This part hangs an 8.7 kg portrait monitor (440 x 740 mm, M6 studs at 300 x 200 mm about its middle) on a robot's chest, leaning back 14°, with the stud nuts' faces 64 mm behind the glass. From the middle of the glass, four M8 standoffs end 68 mm behind it at 64 x 56 mm, centred 216 mm up; a level M4 rod arrives on the centre line 308 mm higher than the glass's middle, measured vertically; the skirt offers an M5 thread about 102 mm down and 53 mm behind the standoffs' ends, on a face about 20° from vertical; and a camera bracket takes two M5 screws 192 mm to the robot's left, 245 and 274 mm up. The monitor's spare power cable hangs in a hank behind the plate's lower edge, 184 mm to the robot's left, and needs a hole for its tie. Guests push the top of the glass with up to 95 N; 200 are made a year, and none of it may show past the monitor.

All the mounts lie on or near one plane, so one laser-cut plate with two bent ends can serve them. It is 5052-H32, which bends well, 4 mm thick to fill the gap between stud nuts and standoffs, and 420 mm wide, so it hides behind the monitor.

The studs enter upright slots and rest on their lower ends. The monitor's weight then bears on metal and doesn't rely on friction.

At the bottom a foot 70 mm wide bends back and up to lie on the skirt. A hole in the plate in front of it lets the screw and its washer through. At the top a 20 mm tab is bent upright, square to the level rod. Relief cuts beside it keep the bend clean.

Without help from foot or rod, 95 N at the top of the glass bends the plate with about 17 N m at the lower standoffs. The strip between the windows there, less two holes, has 128 × 4² / 6 = 340 mm³, so the stress is about 51 MPa, far below yield. Several windows are cut between the mounts.

CAD program (FreeCAD, mm):

```python
"""Screen plate. Bolted to the frame at the chest, and steadied by its foot. The studs in the monitor's VESA 300 x 200 rest in the ends of its slots.

The origin lies 68 behind the middle of the glass, level with the standoffs' ends; x points to the robot's right, y up the plate and z backward."""

import math
import FreeCAD as App
import Part
from FreeCAD import Vector

PLATE = 4
CLEAR = {3: 3.4, 4: 4.5, 5: 5.5, 6: 6.6, 8: 9}
SKIRT = tuple((z, -deep, 0, deep, wide, 2.25) for z, deep, wide in (
    (10, 243, 274), (130, 251, 282), (250, 247, 277), (370, 235, 263), (490, 220, 246), (610, 198, 221), (730, 169, 187), (830, 135, 150), (925, 95, 108)))
BODY_WASHER = (20, 5.3, 1.5)
RIVET_NUT = (7, 10, 1.5)
SCREEN_AT = (-232.5, 0, 949)
LEAN = 14
VESA = (300, 200)
CHEST_DEPTH = 68
CHEST_UP = 216
CHEST_PITCH = (64, 56)
PLATE_WIDE = 420
PLATE_TOP = 286
PLATE_FOOT = -128
PLATE_WINDOW = (200, 116)
VESA_SLOT = 44
FOOT_WIDE, FOOT_Z, FOOT_HOLE = 70, 820, 6.6  # the plate's foot, and its screw in the skirt
STAY_Z = 1257
STAY_D = 4
STAY_BEND = 270
STAY_TAB = 20
STRAP_WIDE = 36
STRAP_SCREWS = (245, 274)
STRAP_Y = (PLATE_WIDE - STRAP_WIDE) / 2  # a camera 110 wide on the bracket stays clear of the robot's moving head


def sin(degrees):
    return math.sin(math.radians(degrees))


def cos(degrees):
    return math.cos(math.radians(degrees))


def grid(across, along, x=0, y=0):
    """The corners of a rectangle about x, y; two places if one pitch is 0."""
    return [(x + u, y + v) for u in sorted({-across / 2, across / 2}) for v in sorted({-along / 2, along / 2})]


def circle(diameter, count, start=45):
    return [(diameter / 2 * cos(start + 360 * k / count), diameter / 2 * sin(start + 360 * k / count)) for k in range(count)]


SIDES = (-1, 1)
SCREEN = App.Placement(Vector(*SCREEN_AT), App.Rotation(Vector(0, 1, 0), Vector(sin(LEAN), 0, cos(LEAN)), Vector(cos(LEAN), 0, -sin(LEAN)), "ZXY"))
SCREEN_PLATE = SCREEN * App.Placement(Vector(0, 0, CHEST_DEPTH), App.Rotation())
STAY_ROOT = SCREEN_PLATE.multVec(Vector(0, STAY_BEND, -PLATE / 2))
XY = App.Placement()
YZ = App.Placement(Vector(), App.Rotation(Vector(1, 1, 1), 120))


def bore(d, z0, z1, at=((0, 0),), on=XY):
    way = on.Rotation.multVec(Vector(0, 0, 1))
    return [Part.makeCylinder(d / 2, z1 - z0, on.multVec(Vector(x, y, z0)), way) for x, y in at]


def slots(overall, wide, at=((0, 0),), rotation=0):
    reach, r = (overall - wide) / 2, wide / 2
    a, b, c, d = Vector(-reach, -r, 0), Vector(reach, -r, 0), Vector(reach, r, 0), Vector(-reach, r, 0)
    face = Part.Face(Part.Wire([
        Part.LineSegment(a, b).toShape(),
        Part.Arc(b, Vector(reach + r, 0, 0), c).toShape(),
        Part.LineSegment(c, d).toShape(),
        Part.Arc(d, Vector(-reach - r, 0, 0), a).toShape()]))
    face.rotate(Vector(0, 0, 0), Vector(0, 0, 1), rotation)
    return [face.translated(Vector(x, y, 0)) for x, y in at]


def outline(points, plane=XY):
    """A face through points; a third number rounds that corner."""
    places = [plane.multVec(Vector(p[0], p[1], 0)) for p in points]
    corners = []
    for k, (p, point) in enumerate(zip(places, points)):
        if len(point) == 3:
            radius = point[2]
            a = (places[k - 1] - p).normalize()
            b = (places[(k + 1) % len(places)] - p).normalize()
            angle = a.getAngle(b) / 2
            inward = (a + b).normalize()
            reach = radius / math.tan(angle)
            corners.append([p + a * reach, p + inward * (radius / math.sin(angle) - radius), p + b * reach])
        else:
            corners.append([p])
    edges = []
    for corner, following in zip(corners, corners[1:] + corners[:1]):
        if len(corner) == 3:
            edges.append(Part.Arc(*corner).toShape())
        edges.append(Part.LineSegment(corner[-1], following[0]).toShape())
    return Part.Face(Part.Wire(edges))


def mirrored(half):
    """The whole of an outline from its +x half."""
    return [*half, *[(-p[0], *p[1:]) for p in half[::-1]]]


def bent(middle, thick, wide):
    """A sheet bent along a middle line in the YZ plane, with an inside radius of one thickness."""
    points = [Vector(y, z, 0) for y, z in middle]
    ways = [(b - a).normalize() for a, b in zip(points, points[1:])]
    faces = []
    for side in SIDES:
        faces.append([])
        for p, a, b in zip(points, [ways[0], *ways], [*ways, ways[-1]]):
            corner = p + Vector(-a.y - b.y, a.x + b.x, 0) * (side * thick / 2 / (1 + a.dot(b)))
            turn = side * a.cross(b).z
            faces[-1].append((corner.x, corner.y) if abs(turn) < 1e-6 else (corner.x, corner.y, thick if turn > 0 else 2 * thick))
    section = outline(faces[0] + faces[1][::-1], YZ)
    return section.translated(Vector(-wide / 2, 0, 0)).extrude(Vector(wide, 0, 0))


def eased(rows, count):
    """Rows at even steps on a cubic spline through the given ones."""
    steps = [math.dist(a, b) for a, b in zip(rows, rows[1:])]
    rates = [[(v - u) / h for u, v in zip(a, b)] for a, b, h in zip(rows, rows[1:], steps)]
    slopes = [rates[0], *rates]
    for _ in range(30):
        slopes[0], slopes[-1] = ([(3 * r - s) / 2 for r, s in zip(rates[end], slopes[near])] for end, near in ((0, 1), (-1, -2)))
        for k, (g, h) in enumerate(zip(steps, steps[1:]), 1):
            slopes[k] = [(h * (3 * p - s) + g * (3 * q - t)) / (2 * (g + h)) for p, q, s, t in zip(rates[k - 1], rates[k], slopes[k - 1], slopes[k + 1])]
    out = []
    for i in range(count):
        s, k = i * sum(steps) / (count - 1), 0
        while k < len(steps) - 1 and s > steps[k]:
            s, k = s - steps[k], k + 1
        t, h = s / steps[k], steps[k]
        out.append([(1 + 2 * t) * (1 - t) ** 2 * a + t * (1 - t) ** 2 * h * p + t * t * (3 - 2 * t) * b + t * t * (t - 1) * h * q
                    for a, b, p, q in zip(rows[k], rows[k + 1], slopes[k], slopes[k + 1])])
    return out


def oval(fullness, count=24, start=45):
    """Points round a unit oval: fullness 2 is an ellipse, 3 nearly a rounded square."""
    return [(c / r, s / r) for c, s in circle(2, count, start + 180 / count) for r in [(abs(c) ** fullness + abs(s) ** fullness) ** (1 / fullness)]]


def loop(points):
    curve = Part.BSplineCurve()
    curve.interpolate(Points=points, PeriodicFlag=True, Parameters=[float(k) for k in range(len(points) + 1)])
    return Part.Wire([curve.toShape()])


def skin(rows):
    """The surface lofted through the ovals of the rows."""
    rings = [[Vector(widest + c * (back - front) / 2 + c * c * ((back + front) / 2 - widest), s * half, z) for c, s in oval(fullness)]
             for z, front, widest, back, half, fullness in eased(rows, 2 * len(rows))]
    return Part.makeLoft([loop(ring) for ring in rings], False, False, False, 8).Faces[0].Surface


def on_front(y, z):
    """The place where a ray from inside meets the skirt's front, and the way out of it."""
    surface = skin(SKIRT)
    hits = Part.Line(Vector(0, y, z), Vector(-1, y, z)).intersectCS(surface)[0]
    hit = min(hits, key=lambda p: p.X)
    point = Vector(hit.X, hit.Y, hit.Z)
    normal = surface.normal(*surface.parameter(point))
    return point, normal if normal.x < 0 else normal * -1


HANK_AT = (-176.8, -184, 813)

half, low, middle, tab = PLATE_WIDE / 2, PLATE_FOOT + 2 * PLATE, -PLATE / 2, STAY_Z - STAY_ROOT.z
relief, root = STAY_TAB / 2 + PLATE + 1, STAY_BEND - 2 * PLATE
upright = App.Placement(Vector(0, STAY_BEND, middle), App.Rotation(Vector(1, 0, 0), -LEAN))
tip = upright.multVec(Vector(0, tab + 7, 0))

# the foot lies on the flange of the rivet nut in the skirt
point, normal = on_front(0, FOOT_Z)
seat = SCREEN_PLATE.inverse().multVec(point + normal * (RIVET_NUT[2] + PLATE / 2))
rise = SCREEN_PLATE.inverse().Rotation.multVec((Vector(0, 0, 1) - normal * normal.z).normalize())
heel, toe = seat + rise * ((PLATE_FOOT - seat.y) / rise.y), seat + rise * 12
screw = App.Placement(Vector(0, seat.y, seat.z), App.Rotation(Vector(0, 0, 1), Vector(0, rise.z, -rise.y)))

plate = outline(mirrored([(FOOT_WIDE / 2, low, 100), (half, low + 12, 8), (half, PLATE_TOP, 8), (relief, PLATE_TOP, 3), (relief, root, 2)])
                if False else mirrored([(FOOT_WIDE, low, 100), (half, low + 12, 8), (half, PLATE_TOP, 8), (relief, PLATE_TOP, 3), (relief, root, 2)]))
plate = plate.extrude(Vector(0, 0, -PLATE))
stay = bent([(STAY_BEND - 20, middle), (STAY_BEND, middle), (tip.y, tip.z)], PLATE, STAY_TAB)
foot = bent([(low + 10, middle), (PLATE_FOOT, middle), (heel.y, heel.z), (toe.y, toe.z)], PLATE, FOOT_WIDE)
plate = plate.multiFuse([stay, foot]).removeSplitter()

windows = slots(*PLATE_WINDOW)
windows += slots(VESA_SLOT + CLEAR[6], CLEAR[6], grid(*VESA, y=(VESA_SLOT + CLEAR[6] - 6) / 2), 90)
windows += slots(PLATE_WINDOW[1], 16, grid(VESA[0] + 60, 0), 90)
windows += [outline([(x - 40, y - 42, 12), (x + 40, y - 42, 12), (x + 40, y + 42, 12), (x - 40, y + 42, 12)])
            for x, y in grid(226, 0, y=CHEST_UP - 6)]
windows += slots(140, 50, [(0, 120)])

cuts = [window.extrude(Vector(0, 0, -PLATE)) for window in windows]
cuts += bore(CLEAR[STAY_D], -PLATE, PLATE, [(0, tab)], upright)
cuts += bore(FOOT_HOLE, -PLATE, PLATE, on=screw)
cuts += bore(BODY_WASHER[0] + 4, -PLATE, 0, [(0, seat.y + seat.z * rise.z / rise.y)])  # the foot's screw and washer pass it
cuts += bore(CLEAR[8], -PLATE, 0, grid(*CHEST_PITCH, y=CHEST_UP))
cuts += bore(CLEAR[5], -PLATE, 0, [(-STRAP_Y, up) for up in STRAP_SCREWS])
cuts += bore(CLEAR[5], -PLATE, 0, [(HANK_AT[1], low + 22)])  # for the hank's tie

result = plate.cut(cuts).removeSplitter()
Part.show(result)
```
